This compound gear is the last but one step in a servo's train. It turns on a fixed, hardened 1.5 mm pin, greased, at about 230 rpm. Heights are from the lower thrust face on that pin.

Below it on the same pin another gear reaches z = 2.5 mm. The upper thrust face, 3.8 mm across, is at z = 9.0.

It is driven by a 10-tooth pinion (module 0.25, shift +0.45), 6.375 mm to one side, z = 5.4 to 9.15. Under that pinion is a round crown, 6.3 mm across. The step is 4.1:1 and brings in 0.277 N m at stall.

It drives a 30-tooth wheel (module 0.4, shift -0.3, 12.52 mm over its tips), 8.5 mm to the other side, z = 2.65 to 6.25, at 2.5:1. Above that wheel stands its 6.1 mm hub.

20,000 a year. We can't hob below module 0.3 or grind a bore under 3 mm.

The ratios fix 41 teeth in and 12 out. The driver lies high and the driven wheel low, so the gear works with its large wheel on top and its pinion hanging below.

The wheel is 2.3 mm thick. At stall it takes 0.277 / 0.005125 = 54 N, about 310 MPa at the tooth root with a Lewis factor of 0.3. That calls for hardened steel. Module 0.25 is too fine for our hobs, so wheel and pinion are one metal injection moulding in stainless 420. The bore is broached to 1.52 mm before hardening.

Space is tight on both sides: the wheel's 10.54 mm tips pass the output hub by 0.18 mm, and the pinion's 6.04 mm tips pass the crown by 0.2 mm.

A ring 1.3 mm deep is cored from the wheel's face, to even out the moulding. It leaves a 3.8 mm hub that runs on the thrust face. Overall length is 6.4 mm.

The model, in FreeCAD:

```python
"""Third gear. A wheel under its long pinion; in the servo it stands upside down.
Here z = 0 is the wheel's cored face, which runs against the upper thrust face, and z points down the pin."""

import math
import FreeCAD as App
import Part
from FreeCAD import Vector


class Gear:
    def __init__(self, module, teeth, shift, backlash, tip, root, angle=20):
        self.module = module
        self.teeth = teeth
        self.shift = shift
        self.backlash = backlash
        self.tip = tip
        self.root = root
        self.angle = angle


THIRD_WHEEL = Gear(0.25, 41, -0.45, 0.04, 10.54, 9.38)
THIRD_PINION = Gear(0.4, 12, 0.56, 0, 6.04, 4.22)
ROOT_FILLET = 0.35  # of the module
THIRD_L = 6.4
THIRD_WHEEL_T = 2.3
THIRD_CORING = (3.8, 7.8, 1.3)  # a ring out of the wheel's face: inside, outside, depth
CENTRE_BORE = 1.52
HOLDER_R = 0.4


def polar(radius, angle):
    return Vector(radius * math.cos(math.radians(angle)), radius * math.sin(math.radians(angle)), 0)


def flank(gear):
    """Five points on one involute flank, as (radius, half the tooth's angle), from its foot to the tip."""
    pressure, pitch = math.radians(gear.angle), gear.module * gear.teeth / 2
    base = pitch * math.cos(pressure)
    thickness = gear.module * (math.pi / 2 + 2 * gear.shift * math.tan(pressure)) - gear.backlash
    involute = lambda angle: math.tan(angle) - angle
    half = lambda r: math.degrees(thickness / 2 / pitch + involute(pressure) - involute(math.acos(min(base / r, 1))))
    foot = max(base, gear.root / 2)
    return [(r, half(r)) for r in (foot + share * (gear.tip / 2 - foot) for share in (0, 0.1, 0.3, 0.6, 1))]


def toothed(gear):
    """A gear's outline, with a tooth on +x. Inside the base circle the flank runs on radially, into the root fillet."""
    points, step, root, blend = flank(gear), 360 / gear.teeth, gear.root / 2, ROOT_FILLET * gear.module
    foot, root_half = points[0]
    sides = []
    for side in (-1, 1):
        curve = [polar(r, side * a) for r, a in points]
        edges = [Part.Arc(*curve[:3]).toShape(), Part.Arc(*curve[2:]).toShape()]
        if foot > root:
            foot_half = points[0][1]
            waist = polar(math.sqrt(root * (root + 2 * blend)), side * foot_half)
            root_half = foot_half + math.degrees(math.asin(blend / (root + blend)))
            centre = polar(root + blend, side * root_half)
            middle = centre + polar(blend, side * ((foot_half + root_half) / 2 - 135))
            fillet = Part.Arc(polar(root, side * root_half), middle, waist).toShape()
            edges = [fillet, Part.LineSegment(waist, curve[0]).toShape()] + edges
        sides.append(edges)
    top = Part.Arc(*(polar(gear.tip / 2, side * points[-1][1]) for side in (-1, 0, 1))).toShape()
    gap = Part.Arc(polar(root, root_half), polar(root, step / 2), polar(root, step - root_half)).toShape()
    # in order around the outline: up one flank, over the tip, down the other, along the root
    tooth = sides[0] + [top] + sides[1][::-1] + [gap]
    return Part.Face(Part.Wire([edge.rotated(Vector(0, 0, 0), Vector(0, 0, 1), k * step)
                                for k in range(gear.teeth) for edge in tooth]))


def coring(inside, outside, depth):
    """A ring taken out of a wheel's face from z = 0 up, which evens out its thickness."""
    groove = Part.makeCylinder(outside / 2, depth).cut(Part.makeCylinder(inside / 2, depth))
    return groove.makeFillet(HOLDER_R, [e for e in groove.Edges if e.CenterOfMass.z > 0.9 * depth])


def teeth(gear, z, width):
    """A toothed disc from z up."""
    return toothed(gear).translated(Vector(0, 0, z)).extrude(Vector(0, 0, width))


gear = teeth(THIRD_WHEEL, 0, THIRD_WHEEL_T)
gear = gear.fuse(teeth(THIRD_PINION, THIRD_WHEEL_T, THIRD_L - THIRD_WHEEL_T)).removeSplitter()
gear = gear.cut(coring(*THIRD_CORING))
gear = gear.cut(Part.makeCylinder(CENTRE_BORE / 2, THIRD_L))

result = gear
Part.show(result)
```
